Inside the sealed head of an inspection robot, a 45 g spot lamp must look forward through its window from between two cameras, and this part holds it up. The lamp's flat back lies 16 mm ahead of a pair of 4.5 mm holes in the 1.5 mm sheet deck below; those holes are 18 mm apart across the head, and their screws come from underneath. The lamp's axis is 61 mm above the deck, with two M4 threads in its back, 9 mm to either side at that height. The cameras leave 64 mm of width and the roof about 105 mm of height. The lamp gives off up to 3 W, and kerbs shake it with about 5 g; 200 a year.

Two flat faces at right angles are all that the lamp needs, so the bracket is one L of 1.5 mm 5052, laser-cut and bent once with a 1.5 mm inside radius.

The upright is 32 mm wide, a little more than the lamp's 18 mm screw spacing needs, and leaves 16 mm to the camera on either side. It ends 8 mm above the lamp's axis. At 5 g the lamp pulls with 2.2 N; over 61 mm that bends the sheet to 11 MPa, so thicker metal would add nothing.

Aluminium also leads the heat down to the deck. If all 3 W went that way, the lamp's end would be about 28 K warmer than the foot.

The foot reaches 24 mm back. It carries two clinched M4 nuts, since the screws come from below and loose ones would be awkward to hold between the cameras. The lamp's two holes are 4.5 mm, for M4 screws from behind.

The model, in CadQuery:

```python
"""Lamp bracket, drawn where it stands in the head.

Forward is -x and up is z. The deck's top lies at z = 153, its two holes at x = -88, and the lamp's back at x = -104.
"""

import cadquery as cq

CLEAR = {2.5: 2.9, 3: 3.4, 4: 4.5, 5: 5.5, 6: 6.6, 8: 9}  # clearance holes


def both_sides(points):
    return [(x, side * y) for x, y in points for side in (-1, 1)]


CLINCH_HOLE = {4: 5.4, 5: 6.4}
OPTICAL_Z = 185
LAMP_Z = 214
CAMERA_W = 64
SLED_T = 1.5
SLED_TOP = OPTICAL_Z - CAMERA_W / 2
LAMP_BRACKET_X, LAMP_FOOT_SCREWS = -104, both_sides([(-88, 9)])
LAMP_SCREWS = [(side * 9, LAMP_Z) for side in (-1, 1)]

LAMP_BRACKET_W, LAMP_FOOT = 32, 24
LAMP_SECTION = [
    (LAMP_BRACKET_X, SLED_TOP),
    (LAMP_BRACKET_X + LAMP_FOOT, SLED_TOP),
    (LAMP_BRACKET_X + LAMP_FOOT, SLED_TOP + SLED_T),
    (LAMP_BRACKET_X + SLED_T, SLED_TOP + SLED_T),
    (LAMP_BRACKET_X + SLED_T, LAMP_Z + 8),
    (LAMP_BRACKET_X, LAMP_Z + 8),
]

# the bent strip, with an inside radius of one sheet thickness
bracket = (
    cq.Workplane("XZ")
    .polyline(LAMP_SECTION)
    .close()
    .extrude(LAMP_BRACKET_W / 2, both=True)
    .edges(cq.selectors.NearestToPointSelector((LAMP_BRACKET_X, 0, SLED_TOP)))
    .fillet(2 * SLED_T)
    .edges(cq.selectors.NearestToPointSelector((LAMP_BRACKET_X + SLED_T, 0, SLED_TOP + SLED_T)))
    .fillet(SLED_T)
)

foot_holes = (
    cq.Workplane("XY", origin=(0, 0, SLED_TOP))
    .pushPoints(LAMP_FOOT_SCREWS)
    .circle(CLINCH_HOLE[4] / 2)
    .extrude(SLED_T)
)
lamp_holes = (
    cq.Workplane("YZ", origin=(LAMP_BRACKET_X, 0, 0))
    .pushPoints(LAMP_SCREWS)
    .circle(CLEAR[4] / 2)
    .extrude(SLED_T)
)

result = bracket.cut(foot_holes).cut(lamp_holes)
```
